On each side of a prosthetic knee an M5 countersunk screw, with a 90 degree head 11.2 mm across, clamps a steel driving disc to the knee's shaft. We need the piece between that screw's head and the disc's flat outer face; it must also hold down the rim of a 1.5 mm thick cover plate that lies on the same face and has a 14 mm hole round the screw. It shows on the outside of the leg, gets rain and trouser cloth, may stand no more than 5 mm above the disc, and is needed 800 times a year.

The screw's force has to reach the disc and not the thin cover plate. So a spigot of 13.8 mm passes through the plate's 14 mm hole and lands on the disc. It is 1.6 mm long, +0.05/0, and an 18 mm flange above it laps the plate's rim by 2 mm. A spigot just as long as the plate is thick would be too short: with a tolerance of 0.1 mm either way on spigot and plate, the flange could land on the plate and hold the spigot up to 0.2 mm off the disc. At 1.6 mm or more the spigot reaches the disc even through the thickest plate, and the rim of the thinnest has 0.25 mm of play at most.

The 90 degree countersink is 2.95 mm deep, which sinks the head flush. A total height of 3.6 mm leaves 0.65 mm of straight 5.3 mm bore below it. The flange's top slopes down to its edge, so that cloth slides over it.

303 stainless needs no coating against rain and turns cleanly. Every surface is round about one axis, so the piece is turned from bar, with the countersink cut on the same axis.

The model, in build123d:

```python
"""Hub washer."""

import math
from build123d import *

CAP_T = 1.5
CAP_BORE = 14
HUB_WASHER_D, HUB_WASHER_T = 18, 3.6
SPIGOT_L = CAP_T + 0.1  # +0.05/0, so that it lands on the disc even through the thickest plate


def belt(circles):
    """The face inside a belt laid anticlockwise round circles (x, y, r); r < 0 is a hollow corner, 0 a sharp one."""
    spans, circles = [], [a for a, b in zip(circles, circles[1:] + circles[:1]) if math.dist(a, b) > 1e-6]
    for (ax, ay, ar), (bx, by, br) in zip(circles, circles[1:] + circles[:1]):
        turn = math.atan2(by - ay, bx - ax) - math.acos(max(-1, min(1, (ar - br) / math.hypot(bx - ax, by - ay))))
        out = Vector(math.cos(turn), math.sin(turn))
        spans.append((Vector(ax, ay) + out * ar, Vector(bx, by) + out * br, Vector(-out.Y, out.X)))
    edges = []
    for (start, end, way), (following, _, _) in zip(spans, spans[1:] + spans[:1]):
        if (end - start).length > 1e-5:
            edges.append(Edge.make_line(start, end))
        if (following - end).length > 1e-5:
            edges.append(Edge.make_tangent_arc(end, way, following))
    return Face(Wire(edges))


def outline(corners):
    """The face inside corners (x, y) or (x, y, radius)."""
    if sum(a[0] * b[1] - b[0] * a[1] for a, b in zip(corners, corners[1:] + corners[:1])) < 0:
        corners = corners[::-1]
    circles = []
    for before, here, after in zip(corners[-1:] + corners[:-1], corners, corners[1:] + corners[:1]):
        corner, r = Vector(*here[:2]), here[2] if len(here) > 2 else 0
        a, b = (Vector(*before[:2]) - corner).normalized(), (Vector(*after[:2]) - corner).normalized()
        centre = corner + (a + b) * (r / abs(a.cross(b).Z)) if r else corner
        circles.append((centre.X, centre.Y, math.copysign(r, b.cross(a).Z)))
    return belt(circles)


def turned(profile, mode=Mode.ADD, at=Location()):
    """Revolves a half section of (diameter, z) corners about z."""
    revolve(at * Plane.XZ.location * outline([(d / 2, *rest) for d, *rest in profile]), Axis.Z.located(at), mode=mode)


HUB_WASHER = [(5.3, 0), (CAP_BORE - 0.8, 0), (CAP_BORE - 0.2, 0.3), (CAP_BORE - 0.2, SPIGOT_L), (HUB_WASHER_D, SPIGOT_L), (HUB_WASHER_D, CAP_T + 0.9),
              (HUB_WASHER_D - 4.4, HUB_WASHER_T),
              (11.2, HUB_WASHER_T), (5.3, HUB_WASHER_T - 2.95)]

with BuildPart() as part:
    turned(HUB_WASHER)

result = part.part
```
